Where two cabinets of a dough machine meet, an access opening in the roof needs a removable cover.

Take the seam between the level roofs as datum, at the machine's middle.
- The opening is 490 mm wide and runs from 21 to 110 mm behind the seam. The seam itself, a 1 mm gap 850 mm long, should be covered too.
- An M6 knob screw holds the cover, 20 mm ahead of the seam. Its thread is in the frame, 21.5 mm below the roof's top. A 12 mm tube round the screw, welded under the cover, stands on the frame there and takes the screw's pull.
- A safety switch stands 60 mm to the right and 32 behind the seam, its tip 2.5 mm above the roof. The cover carries its tag, 5 mm thick, with 3 mm of air between them.
- Lifting eyes stand from 349 mm out on each side. A hopper begins 160 mm behind the seam and leans forward over the cover, about as far as the seam at 260 mm up.
- Flour, wet cloths and bare hands; opened without tools.
- 60 a year.

The switch sets the height. Its tip is 2.5 mm above the roof, then come 3 mm of air and a 5 mm tag, so the cover's underside lies at 10.5 mm. In 1.5 mm sheet that makes a pan 12 mm deep.

It is stainless 304, laser-cut and folded down on all four sides. The folds stiffen a wide, thin sheet, turn the cut edges away from hands, and rest on the roof as a rim against flour and water. Folded alone, the rim is open by 3 mm at each corner, which lets both in and leaves raw edges to the hands. So the four corners are filled with weld and ground smooth, and the rim keeps out flour and most water. The gap is twice as wide as the sheet is thick, so a copper bar is held behind it while it is welded. The model leaves the welds out.

The pan is 530 x 200 mm. It laps the opening by 20 mm at each end and 15 at the rear, and reaches 75 mm ahead of the seam, so it covers the joint as well, but only over its own 530 mm. At each end it leaves 160 mm of the gap open, and the eyes leave no room for so wide a cover. These two ends are filled flush with food-grade silicone once the cabinets are joined, and again whenever a roof has been off. Eyes and hopper stay clear, also when the cover is lifted 25 mm to free its tube and drawn out forward.

One 6.6 mm hole takes the knob screw. It lies on the middle line, and a single screw is enough to hold down so light a cover. It doesn't keep the cover from turning, though: a push with a cloth can do that, and about 4 degrees bare a rear corner of the opening. So two tabs of the same sheet are welded under it, on edge, 200 mm to each side of the middle. They reach 15 mm down, which is 4.5 mm below the roof's top, and end 2 mm ahead of the opening's rear edge. The cover then turns by 2 mm in 200, or 0.6 degrees, before a tab meets that edge. With only 1 mm it might not drop in, as the seam can close by that much when the cabinets are bolted together.

The model, in CadQuery:

```python
"""Hatch. The roof's top is z = 0 and the seam lies at y = DOCK_Y; x runs to the right from the machine's middle, and y backward."""

from math import radians, sin
import cadquery as cq

SKIN = 1.5
TUBE = 40
CLEAR = {3: 3.4, 4: 4.5, 5: 5.5, 6: 6.6, 8: 9, 10: 11, 12: 13.5, 16: 17.5}
DOCK_Y = 840
POST_Y = DOCK_Y - TUBE / 2
HATCH_X, HATCH_Y, HATCH_T = 265, (765, 965), 12
OPENING_REAR = DOCK_Y + 110
TAB_X, TAB, TAB_PLAY = 200, (20, 15), 2  # tabs under the sheet: from the middle, length and height, and play to the opening's rear edge


def flange(reach, width, depth, t=SKIN):
    """A flange folded down from the sheet's +x edge, with its outer face at x = reach and its foot at z = 0."""
    r = t
    edge, pivot = reach - t - r, depth - t - r
    s = sin(radians(45))
    return (
        cq.Workplane("XZ")
        .moveTo(edge, depth)
        .threePointArc((edge + (t + r) * s, pivot + (t + r) * s), (reach, pivot))
        .lineTo(reach, 0)
        .lineTo(reach - t, 0)
        .lineTo(reach - t, pivot)
        .threePointArc((edge + r * s, pivot + r * s), (edge, depth - t))
        .close()
        .extrude(width / 2, both=True)
    )


def make_hatch():
    """Its corners are welded shut and ground smooth; the welds aren't drawn. Two tabs in the opening keep it from turning."""
    middle = sum(HATCH_Y) / 2
    half_y = (HATCH_Y[1] - HATCH_Y[0]) / 2
    under = HATCH_T - SKIN
    sheet_x, sheet_y = 2 * (HATCH_X - 2 * SKIN), 2 * (half_y - 2 * SKIN)

    hatch = (
        cq.Workplane("XY", origin=(0, 0, under))
        .moveTo(0, middle)
        .rect(sheet_x, sheet_y)
        .moveTo(0, POST_Y)
        .circle(CLEAR[6] / 2)
        .extrude(SKIN)
    )

    side = flange(HATCH_X, sheet_y - SKIN, HATCH_T)
    end = flange(half_y, sheet_x - SKIN, HATCH_T)
    for lip, angle in ((side, 0), (end, 90), (side, 180), (end, 270)):
        hatch = hatch.union(lip.rotate((0, 0, 0), (0, 0, 1), angle).translate((0, middle, 0)))

    rear = OPENING_REAR - TAB_PLAY
    tab = cq.Workplane("XY").box(SKIN, *TAB).edges("|X and <Z").fillet(3)
    for x in (-TAB_X, TAB_X):
        hatch = hatch.union(tab.translate((x, rear - TAB[0] / 2, under - TAB[1] / 2)))
    return hatch


result = make_hatch()
```
